- Carries a mower's blade motor and slides 20 mm up and down from mid-height to set the cut.
- Datum: the spindle axis, y toward the tail; heights at mid-travel from the axle's level.
- Motor: 54 mm across, 52 mm high, standing on a face at z = -36; nose 22 x 2.5 mm; three M4 threads on a 38 mm circle. O-ring 46 x 1.5 mm beneath it.
- Fixed steel rods, 8 mm, at (27, -58) and (-60, 0).
- Height screw, 12 mm with 3 mm pitch, at (0, -61). Its stop pins' facing sides are at z = 13 and z = 69.
- Bellows: cuff 64 mm inside, tied at z = -34.5. Its fixed upper lip, 69 mm inside, reaches z = 17; the well round it is 102 mm across.
- Load: 118 N upward at the spindle.
- Wet below, dry above. 20,000 a year.

Cup, slide and nut are one moulding in glass-filled nylon, so no joint between these three can work loose.

- The stop pins leave 56 mm. With 40 mm of travel the nut must be 16 mm long.
- The near rod does the guiding, in a bush 36 mm long with 0.2 mm of play. It stands 27 mm from the screw, so the slide cannot jam below a friction of 36 / 54 = 0.67. The far rod has 0.8 mm of play and only stops rotation.
- A load of 118 N, 61 mm from the screw, puts about 7200 / 36 = 200 N on each end of the bush.
- The cup wall is 2.5 mm and widens slightly upward for release. It still passes the bellows' lip.
- Ribs under the 3 mm top plate end at z = 38, which leaves 1 mm over the lip at the lowest cut.
- The guides and the thread are machined in one jig, because they must be parallel.

The part in CadQuery (millimetres):

```python
"""Motor cup. ."""

import math
import cadquery as cq

WALL = 3
SKIN = 2.5  # the cup's side wall
DRAFT = 1
SKIN_COVE = SKIN / 2
ROD = 8
LIFT = 20
WELL_Z = 12
BELLOWS_LIP = (34.5, 42, 2)
GUIDES, GUIDE_L, LEAD_Y, LEAD_D = [(27, -58), (-60, 0)], 36, -61, 12  # from the spindle
CUP_R = 32
CUP_FOOT = -39
CUP_TOP = 49
NUT_L = 16
GUIDE_BORES = (ROD + 0.2, ROD + 0.8)  # the rod beside the screw guides; the far one only keeps the cup from turning
MOTOR_RING, MOTOR_GROOVE = (46, 1.5), (2.4, 1.15)  # O-ring under the blade motor; its groove's width and depth
BLADE_MOTOR_PCD = 38


def slope(angle):
    return math.tan(math.radians(angle))


def peg(d, z0, z1, draft=DRAFT):
    """A boss or a hole: d across at z0, narrowing toward z1."""
    height = abs(z1 - z0)
    (low, r_low), (_, r_high) = sorted([(z0, d / 2), (z1, d / 2 - height * slope(draft))])
    return cq.Workplane(obj=cq.Solid.makeCone(r_low, r_high, height, cq.Vector(0, 0, low)))


def rib(a, b, z0, z1, t=2):
    """A wall from a to b, t thick at its root z0."""
    length, inset = math.dist(a, b), abs(z1 - z0) * slope(0.6)
    plane = cq.Plane(
        origin=((a[0] + b[0]) / 2, (a[1] + b[1]) / 2, z0),
        xDir=(b[0] - a[0], b[1] - a[1], 0),
        normal=(0, 0, 1),
    )
    return (
        cq.Workplane(plane)
        .rect(length, t)
        .workplane(offset=z1 - z0)
        .rect(length - 2 * inset, t - 2 * inset)
        .loft(ruled=True)
    )


(near_x, near_y), (far_x, _) = GUIDES
corners = [(36, 62), (far_x - 9, 6), (far_x - 9, -4), (-5, LEAD_Y - 14), (near_x + 9, near_y - 8)]
outline = (
    cq.Sketch()
    .polygon(corners + corners[:1])
    .vertices("<X or >>Y[1]").fillet(8).reset()
    .vertices("<Y").fillet(11).reset()
    .vertices(">Y").fillet(35).reset()
)
plate = cq.Workplane(origin=(0, 0, CUP_TOP)).placeSketch(outline).extrude(-WALL, taper=DRAFT)

cup = peg(2 * CUP_R, CUP_FOOT, CUP_TOP - 1, -0.6).union(plate)
ribs = [*(((0, 0), end) for end in (*GUIDES, (0, LEAD_Y))), (GUIDES[0], (0, LEAD_Y))]
for ends in ribs:
    cup = cup.union(rib(*ends, CUP_TOP - 1, WELL_Z + WALL + BELLOWS_LIP[2] + LIFT + 1, 2.4))
for x, y in GUIDES:
    cup = cup.union(peg(13.6, CUP_TOP - 1, CUP_TOP - GUIDE_L, 0.6).translate((x, y, 0)))
cup = cup.union(peg(20.5, CUP_TOP - 1, CUP_TOP - NUT_L, 0.6).translate((0, LEAD_Y, 0)))

# the inside corners under the plate, also those of the pocket between the ribs
level = CUP_TOP - WALL
under = cup.faces("|Z").faces(cq.selectors.BoxSelector((-100, -100, level - 0.01), (100, 100, level + 0.01)))
*pockets, underside = sorted(under.vals(), key=lambda face: face.Area())
wires = [*underside.innerWires(), *(pocket.outerWire() for pocket in pockets)]
cup = cup.newObject([edge for wire in wires for edge in wire.Edges()]).fillet(SKIN_COVE)
cup = cup.edges("<Z").fillet(1)  # it ends under the bellows' cuff

top = cq.Workplane(origin=(0, 0, CUP_TOP))
for place, bore in zip(GUIDES, GUIDE_BORES):
    cup = cup.copyWorkplane(top).pushPoints([place]).cskHole(bore, bore + 1, 90)
cup = cup.copyWorkplane(top).pushPoints([(0, LEAD_Y)]).hole(LEAD_D)

inside = peg(2 * (CUP_R - SKIN), CUP_FOOT + WALL, CUP_TOP + 1, -0.6).faces("<Z").edges().fillet(SKIN_COVE)
cup = cup.cut(inside)

floor = cq.Workplane(origin=(0, 0, CUP_FOOT + WALL))
cup = (
    cup.copyWorkplane(floor)
    .pushPoints([(0, 0)])
    .hole(22.2)
    # groove for the O-ring under the motor
    .pushPoints([(0, 0)])
    .circle(MOTOR_RING[0] / 2 + MOTOR_GROOVE[0])
    .circle(MOTOR_RING[0] / 2)
    .cutBlind(-MOTOR_GROOVE[1])
    .polarArray(BLADE_MOTOR_PCD / 2, 90, 360, 3)
    .hole(4.5)
)

result = cup
```
